This part guides the carriage of a 150 mm slide table. It lies in a seat 32.05 mm wide; take the middle of that seat as datum, x along the travel.

Two rows of loaded 5 mm balls run on it, their centres 17 mm either side and 14 mm up. A 1.2 mm retainer wire runs alongside each row, its centre 3.25 mm nearer the middle than the balls' centres. Rubber wipers follow the raceways and reach x = −166 and +181. In the worst stop a group of nine balls pushes sideways with 644 N.

Six M8 screws come up from below at 70 mm pitch, the inner two at x = ±35. Five M8 mounting screws with 13 mm heads must pass down through it at x = 0, ±70 and ±140. Stop blocks limit the length to x = ±193. The carriage is fed on over one end with its balls already in place. Greased, dusty air, 600 a year.

Balls need a hard track, so I choose 100Cr6, milled soft, induction-hardened along the raceways only, then ground.

Each raceway is a gothic arch of 2.6 mm radius, 0.52 of the ball, touching at 45 degrees. One row so carries load up, down and sideways. A slot 2 mm wide at the arch's root, reaching 4.3 mm from the ball centres, gives the retainer wire room. Its end is round for the quench.

The length is 370 mm. Each end has a 30 degree mouth, 7 mm across, over which the balls are fed on. The mouth runs out into the groove after 1.7 mm, so the full groove lasts to about x = 183, just past the wiper's 181. A 1 mm chamfer leads the wipers on.

The section is 32 x 19 mm, which leaves 5 mm of steel above the ball centres. Five 14 mm holes pass the mounting screws' heads, and the six fixing screws find 10 mm of M8 thread in the underside.

CAD program (CadQuery, mm):

```python
"""Rail."""

import math
import cadquery as cq

LEAD_IN = 0.5
SMALL_LEAD_IN = 0.3
SIDES = (-1, 1)
SEAL_LEAD_ANGLE = 30
M8_CLEAR = 9
SEAT_Z = 37.5
MOUNT_PITCH, MOUNT_COUNT = 70, 5
RAIL_W, RAIL_H, RAIL_CHAMFER = 32, 19, 1
RAIL_L = 370
RAIL_SCREW_COUNT = 6
RAIL_THREAD_L = 10
RAIL_END_CHAMFER, RACE_MOUTH_D = 1, 7  # lead-in for scrapers, balls and retainer wires
ACCESS_D = 14
BALL_Z = 51.5
BALL_D = 5
RACE_GAP = 1  # from the loaded row to the rail's and the block's face
BALL_Y = RAIL_W / 2 + RACE_GAP
ARCH_R, CONTACT_ANGLE = 0.52 * BALL_D, 45  # gothic arch
ARCH_Y, ARCH_Z = ((ARCH_R - BALL_D / 2) * f(math.radians(CONTACT_ANGLE)) for f in (math.cos, math.sin))  # each flank's centre, behind the ball's
RAIL_RELIEF_W, RAIL_RELIEF_TO = 2, 4.3  # room for the retainer wire, round at its root for the quench


def mirrored(half):
    """A closed outline from its right half."""
    return [*half, *[(-u, v) for u, v in reversed(half)]]


def lead_cone(mouth_d, d, place, way, angle=SEAL_LEAD_ANGLE):
    """A lead-in for seals and balls, narrowing from its mouth at place."""
    length = (mouth_d - d) / 2 / math.tan(math.radians(angle))
    return cq.Workplane(obj=cq.Solid.makeCone(mouth_d / 2, d / 2, length, cq.Vector(*place), cq.Vector(*way)))


def rail_arch():
    """The rail's gothic arch about the loaded row at +y, along the whole rail."""
    lower, upper = (
        cq.Workplane("YZ")
        .center(BALL_Y + ARCH_Y, row + s * ARCH_Z)
        .circle(ARCH_R)
        .extrude(RAIL_L / 2, both=True)
        for s in SIDES
    )
    return lower.intersect(upper)


half, row = RAIL_W / 2, BALL_Z - SEAT_Z
profile = (
    cq.Workplane("YZ")
    .polyline(mirrored([(half - LEAD_IN, 0), (half, LEAD_IN), (half, RAIL_H - RAIL_CHAMFER), (half - RAIL_CHAMFER, RAIL_H)]))
    .close()
    .extrude(RAIL_L / 2, both=True)
)
relief = (
    cq.Workplane("YZ")
    .center(BALL_Y, row)
    .slot2D(2 * RAIL_RELIEF_TO, RAIL_RELIEF_W)
    .extrude(RAIL_L / 2, both=True)
)
race = rail_arch().union(relief)

rail = (
    cq.Workplane("XY")
    .box(RAIL_L, RAIL_W, RAIL_H, centered=(True, True, False))
    .faces("|X")
    .edges()
    .chamfer(RAIL_END_CHAMFER)
    .intersect(profile)
    .cut(race)
    .cut(race.mirror("XZ"))
)
for end in SIDES:
    for s in SIDES:
        rail = rail.cut(lead_cone(RACE_MOUTH_D, BALL_D - 2 * LEAD_IN, (end * RAIL_L / 2, s * BALL_Y, row), (-end, 0, 0)))

result = (
    rail
    .faces(">Z").workplane(origin=(0, 0, 0))
    .rarray(MOUNT_PITCH, 1, MOUNT_COUNT, 1)
    .cskHole(ACCESS_D, ACCESS_D + 2 * SMALL_LEAD_IN, 90)
    .faces(">Z").workplane(origin=(0, 0, 0))
    .rarray(MOUNT_PITCH, 1, RAIL_SCREW_COUNT, 1)
    .cskHole(M8_CLEAR, M8_CLEAR + 2 * SMALL_LEAD_IN, 90, depth=RAIL_H - RAIL_THREAD_L)
    .faces("<Z").workplane(origin=(0, 0, 0))
    .rarray(MOUNT_PITCH, 1, RAIL_SCREW_COUNT, 1)
    .cskHole(8, 8 + 2 * LEAD_IN, 90, depth=RAIL_THREAD_L)
)
```
